Please design one thin ring that can do two jobs in a pulley, four to a pulley and 40,000 a year.

Job one: between a bearing and an aluminium side plate. It sits loosely on a fixed 11.99 mm axle and bears on the bearing's inner ring, which is 15.8 mm across. The turning seal starts at 16.2 mm and must stay free. It also keeps the plate off the turning roller, whose end is flush with the bearing.

Job two: between the same plate's outer face and a steel end collar. There it is centred on the collar's 12 mm hub, which is 0.8 mm high and must reach through it to the axle's shoulder. The anodised plate swings against it and shouldn't get scored.

Under the pulley's breaking load the plate presses on the inner ring with about 3.5 kN. The pulley lives outdoors.

The collar's hub settles the thickness: at 0.8 mm the ring fills the height of the hub without keeping it off the shoulder. In the other place the same 0.8 mm keeps the plate clear of the roller, so one part does both jobs.

The 12.2 mm bore passes over both the axle and the hub. The outside is 15 mm. Even pushed fully to one side on the axle it reaches a radius of 7.6 mm, inside the inner ring's 7.9 mm, so it never touches the seal. The face is 60 mm², and 3.5 kN presses on it with about 58 MPa.

It is stamped from 304 stainless strip, which doesn't rust, and tumbled, so no burr scratches the anodising. The rim is 1.4 mm wide, well over the strip's thickness, so it stamps cleanly.

CAD program (FreeCAD, mm):

```python
"""Head washer."""

import FreeCAD as App
import Part
from FreeCAD import Vector

WASHER_D, WASHER_T = 15, 0.8
WASHER_BORE = 12.2
outside = WASHER_D
bore = WASHER_BORE
height = WASHER_T

result = Part.makeCylinder(outside / 2, height).cut(
    Part.makeCylinder(bore / 2, height)
)
Part.show(result)
```
